Secondary terminal of a metering transformer. Datum: screw axis and contact face.

- Conductors: M5 ring lug up to 10 mm wide, or 1.5 to 4 mm² bare wire, clamped on the contact face.
- Screw: M5 x 0.8, tightened to 2 N·m, about 2,000 N of pull. None of that pull may pass through the case.
- Case: two plastic halves that close on the terminal from front and rear. The channel is 10.2 mm wide at the seam, and its pinching ribs end 13.8 mm apart. Rails 2 mm thick enter from both sides, 7.6 mm below the contact face, and end about 7.1 mm apart.
- Coil lead: four 0.71 mm copper strands, soldered on below the case top, 5 A. The coil lies 21 mm below the contact face on the screw axis, and 17.7 mm below it 5 mm to one side.
- Yearly need: 200,000.

One piece of 1.2 mm brass C260 strip serves as contact, nut and solder tag. It is folded into a bridge in a progressive die, then tinned for soldering.

The top is 14 mm across the legs. After the bends, 10 x 9.6 mm stays flat for the lug. Strip alone would hold 1.5 threads, so a collar is drawn 1.5 mm down and tapped. Over 2.7 mm the thread sees about 2,000 / (π x 5 x 2.7 x 0.7) = 67 MPa of shear, and the clamping force stays in metal.

The legs are 10 mm wide and fill the channel. Their centres are 12.8 mm apart, so 2 N·m becomes 156 N on each. Notches 2 mm high and 1.5 mm deep take the rails and fix the height. The ribs pinch each leg by 0.1 mm.

Each leg tapers to a tag with a 2.4 mm eye, which takes the 1.7 mm strand bundle. It ends 16.5 mm down, clear of the coil. Both legs are alike, so the piece fits either way round.

CAD program (CadQuery, mm):

```python
"""Terminal. A bridge of strip with a flat contact face and a tapped collar. Each leg is notched for a shell's rails and ends in a solder tag."""

import cadquery as cq

TERMINAL_M = 5
PLATE_L = 10
PLATE_T = 1.2
PLATE_BEND_R = 1
PLATE_W = 14
COLLAR_H = 1.5
NOTCH_DROP, NOTCH_W, NOTCH_DEPTH, NOTCH_R = 7.6, 2, 1.5, 0.5
LEG_DROP, TAG_DROP, TAG_W, TAG_EYE_DROP, TAG_EYE_D = 10.6, 16.5, 4, 13.2, 2.4


def leg_edge():
    """One edge of a terminal's leg, from the notch down: half widths and drops."""
    half, upper, lower = PLATE_L / 2, NOTCH_DROP - NOTCH_W / 2, NOTCH_DROP + NOTCH_W / 2
    return [(half, upper), (half - NOTCH_DEPTH, upper), (half - NOTCH_DEPTH, lower), (half, lower), (half, LEG_DROP), (TAG_W / 2, TAG_DROP)]


def bridge(width, height, bend_r):
    """A block standing at the tags' ends, with its two top edges rounded."""
    return (
        cq.Workplane("XY", origin=(0, 0, -TAG_DROP))
        .box(2 * PLATE_L, width, height, centered=(True, True, False))
        .edges("|X and >Z")
        .fillet(bend_r)
    )


strip = bridge(PLATE_W, TAG_DROP, PLATE_BEND_R + PLATE_T).cut(
    bridge(PLATE_W - 2 * PLATE_T, TAG_DROP - PLATE_T, PLATE_BEND_R)
)

edge = [(PLATE_L / 2, 0), *leg_edge()]
outline = (
    cq.Workplane("XZ")
    .polyline([(-x, -drop) for x, drop in edge] + [(x, -drop) for x, drop in edge[::-1]])
    .close()
    .extrude(PLATE_W, both=True)
    .edges("|Y")
    .edges(cq.selectors.BoxSelector((-PLATE_L, -PLATE_W, -LEG_DROP - NOTCH_R), (PLATE_L, PLATE_W, -NOTCH_R)))
    .fillet(NOTCH_R)
)
eyes = cq.Workplane("XZ").moveTo(0, -TAG_EYE_DROP).circle(TAG_EYE_D / 2).extrude(PLATE_W, both=True)
collar = cq.Workplane("XY").circle((TERMINAL_M + PLATE_T) / 2).extrude(-(PLATE_T + COLLAR_H))

terminal = (
    strip.intersect(outline)
    .cut(eyes)
    .union(collar)
    .faces(">Z")
    .workplane(origin=(0, 0, 0))
    .hole(TERMINAL_M)
)

result = terminal
```
